A box on a palletizing robot's frame holds two circuit boards, and this seal keeps dust and water (IP67: half an hour in water 1 m deep) out between its cast rim and its flat 3 mm cover. Measured from the box's centre, the cover is 288 × 140 mm with 13 mm corners and the rim's opening is 258 × 110 mm with 8 mm corners; eight M6 screws stand at (±136, ±40) and (±60, ±63), each inside a steel limiter 8.6 mm across that stops the cover 4 mm above the rim. The cover comes off for service, and 300 seals are needed a year.

The limiters fix the closed gap at 4 mm, so what is left to choose is how much seal to squeeze into it. I take 6 mm closed-cell foam. It is pressed by a third, which takes up the unevenness of a cast rim and a thin cover without bowing the cover between screws.

The ring follows the cover's edge outside and the opening inside, 15 mm wide along each side. The eight holes are 8.6 mm, the size of the limiters, so the foam closes round them. At the short ends 2.7 mm of foam remains between hole and box interior, and 3.7 mm along the long sides. The 2.7 mm is the narrowest way into the box, so the holes must be cut true.

It is laser-cut from sheet in one piece. There is no joint to leak, and 300 a year need no cutting die.

The part in build123d (millimetres):

```python
"""Cover gasket."""

import math
from functools import cache
from build123d import *

Z = Vector(0, 0, 1)
COARSE = {3: 0.5, 4: 0.7, 5: 0.8, 6: 1, 8: 1.25, 10: 1.5, 12: 1.75, 16: 2, 24: 3}


def square_of(a, b):
    return [(a, b), (-a, b), (-a, -b), (a, -b)]


BOX_W = 290
BOX_H = 142
BOX_WALL = 16
BOX_SCREWS = square_of(136, 40) + square_of(60, 63)
GASKET_T = 6
LIMITER_D = 8.6


def corners(points):
    """The circles that round a polygon's corners (a, b, radius), anticlockwise; a hollow corner gets a negative radius."""
    if sum(p[0] * q[1] - q[0] * p[1] for p, q in zip(points, points[1:] + points[:1])) < 0:
        points = points[::-1]
    wheels = []
    for before, (a, b, r), after in zip(points[-1:] + points[:-1], points, points[1:] + points[:1]):
        u, v = Vector(a - before[0], b - before[1]).normalized(), Vector(after[0] - a, after[1] - b).normalized()
        centre = Vector(a, b) + (v - u).normalized() * r / math.sqrt((1 + u.dot(v)) / 2)
        wheels.append((centre.X, centre.Y, math.copysign(r, u.cross(v).Z)))
    return wheels


def belt(wheels, inset=0.0):
    """The outline of a belt laid anticlockwise round circles (a, b, radius)."""
    rights = []
    for (a, b, r), (c, d, s) in zip(wheels, wheels[1:] + wheels[:1]):
        heading = math.atan2(d - b, c - a) - math.asin((s - r) / math.hypot(c - a, d - b))
        rights.append(Vector(math.sin(heading), -math.cos(heading)))
    edges = []
    for k, (a, b, r) in enumerate(wheels):
        c, d, s = wheels[(k + 1) % len(wheels)]
        on, off = (Vector(a, b) + rights[j] * (r - inset) for j in (k - 1, k))
        edges += [Edge.make_tangent_arc(on, Z.cross(rights[k - 1]), off), Edge.make_line(off, Vector(c, d) + rights[k] * (s - inset))]
    return Wire(edges)


def oblong(a0, a1, b0, b1, r):
    return corners([(a0, b0, r), (a1, b0, r), (a1, b1, r), (a0, b1, r)])


def tap_drill(hole):
    return round(hole.d - (hole.pitch or COARSE[hole.d]) + 0.01, 1) if hole.thread else hole.d


def machine(seats=(), holes=()):
    """Cuts seats and holes out of the part that is being built."""
    for seat in seats:
        r, lead = seat.d / 2, seat.lead * seat.fit
        mouth = [(r, seat.height - lead), (r + lead, seat.height)] if lead else [(r, seat.height)]
        half = Wire.make_polygon([(a, 0, b) for a, b in [(0, 0), (r, 0), *mouth, (0, seat.height)]])
        add(Plane(Vector(seat.at), z_dir=seat.way) * Solid.revolve(Face(half), 360, Axis.Z), mode=Mode.SUBTRACT)
    drills = []
    for hole in holes:
        r = tap_drill(hole) / 2
        mouth = [(hole.d / 2, -0.8), (hole.d / 2, hole.thread), (r, hole.thread)] if hole.thread else [(hole.sunk / 2, -0.8), (hole.sunk / 2, 0), (r, hole.sunk / 2 - r)] if hole.sunk else [(r, -0.8)]
        half = Wire.make_polygon([(a, 0, b) for a, b in [(0, -0.8), *mouth, (r, hole.depth), (0, hole.depth + 0.6 * r)]])
        drills.append(Plane(Vector(hole.at), z_dir=hole.way) * Solid.revolve(Face(half), 360, Axis.Z))
    if drills:
        add(drills, mode=Mode.SUBTRACT)


def plate(wheels, thickness, rounds=(), windows=(), holes=()):
    """A flat piece on z = 0: its outline, round holes (a, b, diameter), windows, and drilled holes."""
    with BuildPart() as piece:
        with BuildSketch():
            add(Face(belt(wheels)))
            for a, b, d in rounds:
                with Locations((a, b)):
                    Circle(d / 2, mode=Mode.SUBTRACT)
            for window in windows:
                add(Face(belt(window)), mode=Mode.SUBTRACT)
        extrude(amount=thickness)
        machine(holes=holes)
    return piece.part


def clear(spots, d):
    return [(a, b, d) for a, b in spots]


@cache
def make_cover_gasket():
    inside = oblong(BOX_WALL - BOX_W / 2, BOX_W / 2 - BOX_WALL, BOX_WALL - BOX_H / 2, BOX_H / 2 - BOX_WALL, 8)
    return plate(oblong(1 - BOX_W / 2, BOX_W / 2 - 1, 1 - BOX_H / 2, BOX_H / 2 - 1, 13), GASKET_T, clear(BOX_SCREWS, LIMITER_D), [inside])


result = make_cover_gasket()
```
